- One of two equal pieces that hold a vacuum gauge under a chamber's base plate and nip its seal.
- Datum: gauge axis on the plate's underside, z pointing down, mm.
- The seal's metal ring keeps the gauge flange 3.9 off the plate.
- Flange KF25: 40 across, straight rim 3 thick, back sloped 15°, on a tube of 28.
- The gauge body, 63 across, begins 34 below the plate, so nothing closed can be slipped over.
- Plate: six M5 threads on a circle of 48, at 30° and every 60° on.
- Gauge mass about 0.6 kg, hanging. Room air, hand assembly.
- 80 pieces a year.

Neither the 40 mm flange nor the 63 mm body lets a whole ring pass, so each piece is half a ring with three of the six screws. I turn a full ring from 6061, which is light and quick to cut, mill it down to its half and drill it in a jig. The half ends 0.5 mm short of the centre line; two of them leave 1 mm between their ends and never meet before they clamp.

The inner flank slopes 15° like the flange's back. It begins 6.8 mm below the plate at the rim and lies on the flange just when the seal's ring is nipped at 3.9 mm. All round the screws the clamp stands on the plate, so it doesn't tip.

The bore is 30 mm, 1 mm clear of the tube all round. A recess of 40.6 mm takes the rim. Outside diameter 59 and height 11 mm give the M5 heads a full seat; the holes are 5.3 mm.

CAD program (OpenSCAD, mm):

```openscad
// Gauge clamp.

$fn = 96;

eps = 0.01;

ring_web = 3.9; // KF and ISO centering rings
gauge_screw_r = 24;

inner_r = 15;
flange_r = 20.3;
outer_r = 29.5;
height = 11;
split_gap = 0.5; // from the centre plane to the cut face
hole_d = 5.3;

function flank(r) = ring_web + 3 + (20 - r) * tan(15);

module gauge_holes() {
    for (a = [30, 90, 150])
        rotate([0, 0, a])
            translate([gauge_screw_r, 0, -eps])
                cylinder(d = hole_d, h = height + 2 * eps);
}

// Half of a KF25 wall clamp; its 15 degree flank draws the flange onto the ring.
module gauge_clamp() {
    difference() {
        intersection() {
            rotate_extrude()
                polygon([
                    [inner_r, flank(inner_r)],
                    [flange_r, flank(flange_r)],
                    [flange_r, 0],
                    [outer_r, 0],
                    [outer_r, height],
                    [inner_r, height]
                ]);
            translate([-outer_r - 1, split_gap, -1])
                cube([2 * outer_r + 2, outer_r + 1, height + 2]);
        }
        gauge_holes();
    }
}

gauge_clamp();
```
